This bracket carries a folding whip antenna on the side of a racing quadcopter. The same part should serve left and right.

It sits on the outer face of an upright plate 2 mm thick. The datum is a 2.2 mm screw hole in that plate, x outward, z up. A 2 mm screw comes through from inside and reaches 4 mm past the face. A 3.2 mm locating hole lies at z = -6.3. The plate runs from z = -11.5 to 13.

The whip's pivot is at x = 7.9, z = 7.7. The whip leans outward 42.5 degrees from the vertical, and the pivot's axis is square to it in the cross plane. The whip's holder has a tongue 2.9 mm thick and 5.5 mm across, with an O-ring of 1 mm cord on each side, to be squeezed by a quarter. A countersunk 2 x 10 screw, head 3.8 mm, is the pin.

Friction of about 0.013 N m limits the load until the whip meets its stop. 20,000 a year.

The squeeze on the O-rings sets the friction, so the fork must keep its gap. That asks for a stiff plastic: glass-filled nylon, injection moulded and parted in its middle plane. The part is symmetrical about that plane, so turning it round makes the other side's bracket.

The gap is 4.4 mm. Less the 2.9 mm tongue, each ring gets 0.75 mm for its 1 mm cord, which is the quarter asked for. Chamfers of 0.4 mm at the fork's mouth lead the rings in.

The outer prong is 2.2 mm thick and countersunk. The inner one is 3.6 mm, because the 10 mm screw cuts its thread there. Both pivot holes are drilled in line after moulding, so the pin runs true.

A long foot spreads the load on the plate. One screw holds it, and a 3 mm peg in the locating hole stops it turning.

CAD program (CadQuery, mm):

```python
"""Antenna bracket. The origin is on the whip's pivot, 7.9 mm outward of the brief's datum and 7.7 mm above it; x points outward, z up.
Places among the constants are measured on the craft, where the datum is at x = 21.5, z = 60.8."""

import math

import cadquery as cq

M2_CLEAR = 2.2
M2_PILOT = 1.7
LEAD_IN = 0.4
SIDE_X, SIDE_T = 21.5, 2
WHIP_X, WHIP_Z, WHIP_LEAN = 29.4, 68.5, 42.5
BRACKET_T, FORK_GAP, FORK_DEPTH, PRONGS, PRONG_TAPER, PIVOT_SINK = 5.5, 4.4, 5.6, (-5.8, 4.4), (1.1, 2.6), 3.8
BRACKET_FOOT, BRACKET_TOP, BRACKET_KNEE, BRACKET_SCREW_Z, BRACKET_HOLE_L, PEG_D, PEG_Z = 49.5, 69.6, (23.3, 51.8), 60.8, 4.6, 3, 54.5


def on_whip(across, along):
    """(x, z) from the whip's pivot."""
    lean = math.radians(WHIP_LEAN)
    return (across * math.cos(lean) + along * math.sin(lean),
            along * math.cos(lean) - across * math.sin(lean))


def turned(*profile):
    """A solid of revolution from (radius, z) points."""
    return cq.Workplane("XZ").polyline(profile).close().revolve(360, (0, 0, 0), (0, 1, 0))


drilled = True

foot, r, gap = SIDE_X - WHIP_X, BRACKET_T / 2, FORK_GAP / 2
bracket = (
    cq.Workplane("XZ")
    .polyline([
        (foot, BRACKET_FOOT - WHIP_Z), (BRACKET_KNEE[0] - WHIP_X, BRACKET_KNEE[1] - WHIP_Z),
        on_whip(PRONGS[1], -r), on_whip(PRONGS[1], 0), on_whip(gap + LEAD_IN, 0), on_whip(gap, -LEAD_IN), on_whip(gap, -FORK_DEPTH),
        on_whip(-gap, -FORK_DEPTH), on_whip(-gap, -LEAD_IN), on_whip(-gap - LEAD_IN, 0), on_whip(PRONGS[0], 0), (foot, BRACKET_TOP - WHIP_Z),
    ])
    .close()
    .extrude(r, both=True)
)

# the prongs' round ends, which lead the rings in
for prong in (
    turned((0, PRONGS[0]), (r - PRONG_TAPER[0], PRONGS[0]), (r, PRONGS[0] + PRONG_TAPER[1]), (r, -gap - LEAD_IN), (r - LEAD_IN, -gap), (0, -gap)),
    turned((0, gap), (r - LEAD_IN, gap), (r, gap + LEAD_IN), (r, PRONGS[1] - 1), (r - 0.6, PRONGS[1]), (0, PRONGS[1])),
):
    bracket = bracket.union(prong.rotate((0, 0, 0), (0, 1, 0), WHIP_LEAN + 90))

if drilled:
    axis_x, axis_z = on_whip(1, 0)
    pivot = cq.Workplane(cq.Plane(origin=(0, 0, 0), xDir=(0, 1, 0), normal=(axis_x, 0, axis_z)))
    bracket = (
        bracket
        .copyWorkplane(pivot)
        .pushPoints([(0, 0)])
        .hole(M2_PILOT, 1 - PRONGS[0])
        .copyWorkplane(pivot.workplane(offset=PRONGS[1]))
        .pushPoints([(0, 0)])
        .cskHole(M2_CLEAR, PIVOT_SINK, 90, PRONGS[1])
    )

peg = (
    cq.Workplane("ZY", origin=(foot, 0, PEG_Z - WHIP_Z))
    .circle(PEG_D / 2)
    .extrude(SIDE_T)
    .faces("<X")
    .chamfer(LEAD_IN)
)
bracket = (
    bracket
    .union(peg)
    .copyWorkplane(cq.Workplane("ZY", origin=(foot, 0, BRACKET_SCREW_Z - WHIP_Z)))
    .pushPoints([(0, 0)])
    .hole(M2_PILOT, BRACKET_HOLE_L)
)

result = bracket
```
